An underwater motor box is closed by a cover on an O-ring. Eleven of these parts, spread round the rim, hold the joint shut; that makes 1,100,000 a year, fitted by hand.

Datum: x = 0 at the common outer edge, negative inward; y = 0 at the joint.

- The cover's plate lies from y = 0 to 3.5, the box's flange from 0 to -4.
- On both outer faces a ridge 0.8 mm high runs from x = 0 to -2. At its ends stand cheeks, 18.4 mm apart, which reach in to x = -5.5.
- Further in stand the cover's wall, at x = -6.2, and the box's wall, at x = -8.5.
- Each part looks after about 54 mm of seal, a soft 3 mm cord squeezed by 23%. Take 1 N per mm.
- Outside water pressure helps to close the joint.
- It stays loaded for years in pool water, and must come off for repair.

Water pressure closes the joint, so the part only holds the seal's squeeze, about 54 N. A C-shaped clip does that without screws or inserts. Acetal is springy, creeps little for a plastic and slides easily over the ridges.

Plate, flange and ridges stack to 9.1 mm. In the middle the jaws are 9.02 mm apart, so the clip is strained by 0.08 mm once it is on and takes up the joint. The draft opens them to 9.19 mm at the ends, so only the middle 8 mm grips. The jaws' inside corners have a radius of 0.4 mm, because there is only 0.4 mm between the ridges' sharp edge and the back: a radius of 0.7 mm would foul the ridges and strain the clip by at least 0.14 mm. Behind each ridge a barb of 0.4 mm keeps it from walking off. The barb's face toward the ridge slopes at 45 degrees, from x = -2.1 to -2.5, so that a screwdriver in the 3 mm between the lower jaw and the box's wall can prise the clip off; with a square face it would have to be cut for repair. Ahead of the barbs the jaws open at 12 degrees. The clip is hooked on one ridge, then pressed over the other.

It is 18 mm wide, to fit between the cheeks, which stop it from sliding along the rim. The back is 3 mm thick. The section is the same all along but for draft both ways from the middle, where the mould parts, so there are no slides.

I estimate 100 N to press one on. That is too much for a thumb eleven times a box, all day, so the fitter must have a hand lever that presses on the clip's back. The force has to be tried.

CAD program (build123d, mm):

```python
"""Box clip. Hooked on one ridge of box and cover, it snaps over the other when pressed, and draws them tight; x = 0 on their edge, y = 0 on their joint."""

import math
from build123d import *

DRAFT = 0.7
FLANGE_THICK = 4
COVER_THICK = 3.5
VIA = "via"


def outline(corners):
    """A closed wire on XY. A corner is (x, y), (x, y, radius) if it is rounded, or (x, y, VIA) for the middle of an arc."""
    spots = [Vector(*c[:2]) for c in corners]
    runs = []
    for k, corner in enumerate(corners):
        before, here, after = spots[k - 1], spots[k], spots[(k + 1) % len(spots)]
        if len(corner) == 2:
            runs.append([here])
        elif corner[2] == VIA:
            runs.append([before, here, after])
        else:
            u, v = (before - here).normalized(), (after - here).normalized()
            half = math.acos(u.dot(v)) / 2
            reach, rise = corner[2] / math.tan(half), corner[2] / math.sin(half) - corner[2]
            runs.append([here + u * reach, here + (u + v).normalized() * rise, here + v * reach])
    edges = []
    for run, following in zip(runs, runs[1:] + runs[:1]):
        if len(run) == 3:
            edges.append(Edge.make_three_point_arc(*run))
        if (run[-1] - following[0]).length > 1e-5:
            edges.append(Edge.make_line(run[-1], following[0]))
    return Wire(edges)


def prism(corners, z0, z1, draft=DRAFT):
    """The outline, true at z0, drawn to z1 and narrowing on the way (widening with a negative draft)."""
    wire = corners if isinstance(corners, Wire) else outline(corners)
    solid = Solid.extrude(Face(Pos(0, 0, z0) * wire), (0, 0, z1 - z0))
    if not draft:
        return solid
    sides = [f for f in solid.faces() if abs(f.normal_at().Z) < 0.5]
    return solid.draft(sides, Plane((0, 0, z0), z_dir=(0, 0, z1 - z0)), draft)


RIDGE = 0.8
CLIP_GRIP = 0.04
CLIP_BARB = 0.4  # slopes at 45 degrees toward the ridge, so that the clip can be prised off

top, bottom = COVER_THICK + RIDGE - CLIP_GRIP, CLIP_GRIP - FLANGE_THICK - RIDGE
with BuildPart() as clip:
    jaw = lambda y, s: [(0.4, y, 0.4), (-2.1, y), (-2.5, y - s * CLIP_BARB), (-5.5, y + s * 0.25), (-5.5, y + s * 2), (3.4, y + s * 2.9, 2.5)]
    section = [*jaw(top, 1), *reversed(jaw(bottom, -1))]
    add([prism(section, 0, 9, 0.55), prism(section, 0, -9, 0.55)])

result = clip.part
```
